The operator sets the garnet flow by hand at a small feeder block, usually with wet gloves. Design the knob and its valve spindle.

The block has a 16 mm H7 bore, square to its front face and 78 mm deep. A vertical 7 mm garnet passage crosses the bore's axis 39 mm behind the face. From below, an M5 keeper screw comes in 59 mm behind the face. Its flat tip is 4 mm across and stops 6.5 mm from the spindle's axis. It must hold the spindle in and limit the turn to 30 degrees each way, from fully open to shut. A 12 x 2 O-ring must keep dust from the front.

Scale marks on the face begin at 24 mm radius and must stay visible. Garnet falls by gravity, without pressure. The setting must not drift. Sixty per year.

Spindle and knob are one piece, turned from acetal rod, which slides in the bore without grease that would hold garnet.

The spindle is 15.94 mm in diameter and 68 mm long. A 7 mm cross hole matches the passage, drilled 30 degrees off the middle setting. At one stop it lines up. At the other it is 60 degrees away, and since two 7 mm mouths on a 16 mm circle part at about 52 degrees, the flow is shut.

A flat 5.4 mm wide, 4.6 mm from the axis, takes the keeper. Its tip meets the flat at about 30 degrees each way, and the flat's ends hold the spindle in. The O-ring groove has a 12.6 mm root, which squeezes the cord by 15% and gives the friction that keeps the setting.

The 45 mm head leaves the scale in view and has an engraved pointer. A smooth rim would give wet gloves nothing to hold against the O-ring's friction, so it has eight evenly spaced flutes along its whole length, milled with a 6 mm cutter. They are 2 mm deep, as at 1.5 mm they would fade out on the front's 1.5 mm chamfer; they reach in to 20.5 mm radius and clear the pointer, which ends at 19.5 mm.

CAD program (FreeCAD, mm):

```python
"""Metering knob. Turning it from stop to stop takes the cross hole from open to shut; z = 0 is the feeder's face."""

import FreeCAD as App
import Part
from FreeCAD import Vector

UP = Vector(0, 0, 1)
BACK = Vector(0, 1, 0)
LEAD_IN = 0.5
KNOB_TURN = 30
FEEDER = (84, 78, 62)
FEEDER_BORE = 7
KNOB_D = 45
KNOB_L = 14
KNOB_FLUTES = (8, 6, 2)  # for wet gloves: count, cutter's diameter, depth
SPINDLE_D = 16
SPINDLE_L = 68
SPINDLE_SEAL = (15, 2.7, 12.6)  # from the knob, width, diameter
SPINDLE_FLAT = (59, 5.4, 4.6)
POINTER_RS = (8, 19)
TICK_W = 1
TICK_DEEP = 0.3


def turned(outline):
    """Revolves an outline of (diameter, z) about z."""
    points = [Vector(d / 2, 0, z) for d, z in outline]
    half = Part.Face(Part.makePolygon(points + points[:1]))
    return half.revolve(Vector(0, 0, 0), UP, 360)


POINTER_PLACE = App.Placement(Vector(0, 0, KNOB_L), App.Rotation())


def engrave(shape, places, rs):
    """A line along each place's y axis, between two radii."""
    r, z = TICK_W / 2, -TICK_DEEP
    near, far = rs
    line = Part.Wire([
        Part.LineSegment(Vector(r, near, z), Vector(r, far, z)).toShape(),
        Part.Arc(Vector(r, far, z), Vector(0, far + r, z), Vector(-r, far, z)).toShape(),
        Part.LineSegment(Vector(-r, far, z), Vector(-r, near, z)).toShape(),
        Part.Arc(Vector(-r, near, z), Vector(0, near - r, z), Vector(r, near, z)).toShape(),
    ])
    tick = Part.Face(line).extrude(UP * TICK_DEEP)
    for place in places:
        shape = shape.cut(tick.transformed(place.toMatrix()))
    return shape


d, (at, width, root), (flat_at, flat_w, flat) = SPINDLE_D - 0.06, SPINDLE_SEAL, SPINDLE_FLAT
across = App.Rotation(UP, -KNOB_TURN).multVec(BACK)
flutes, cutter, deep = KNOB_FLUTES

knob = turned([(0, -SPINDLE_L), (d - 1, -SPINDLE_L), (d, LEAD_IN - SPINDLE_L), (d, 0.2), (KNOB_D, 0.2), (KNOB_D, KNOB_L - 1.5), (KNOB_D - 3, KNOB_L), (0, KNOB_L)])
knob = knob.cut(turned([(root, -at - width / 2), (SPINDLE_D, -at - width / 2), (SPINDLE_D, width / 2 - at), (root, width / 2 - at)]))
knob = knob.cut(Part.makeBox(2 * SPINDLE_D, SPINDLE_D - flat, flat_w, Vector(-SPINDLE_D, -SPINDLE_D, -flat_at - flat_w / 2)))
knob = knob.cut(Part.makeCylinder(FEEDER_BORE / 2, SPINDLE_D, across * (SPINDLE_D / 2) - UP * (FEEDER[1] / 2), across * -1))
for k in range(flutes):
    centre = App.Rotation(UP, 360 * k / flutes).multVec(Vector((KNOB_D + cutter) / 2 - deep, 0, 0))
    knob = knob.cut(Part.makeCylinder(cutter / 2, 3 * KNOB_L, centre - UP * (1.5 * KNOB_L)))
knob = engrave(knob, [POINTER_PLACE], POINTER_RS)

result = knob.removeSplitter()
Part.show(result)
```
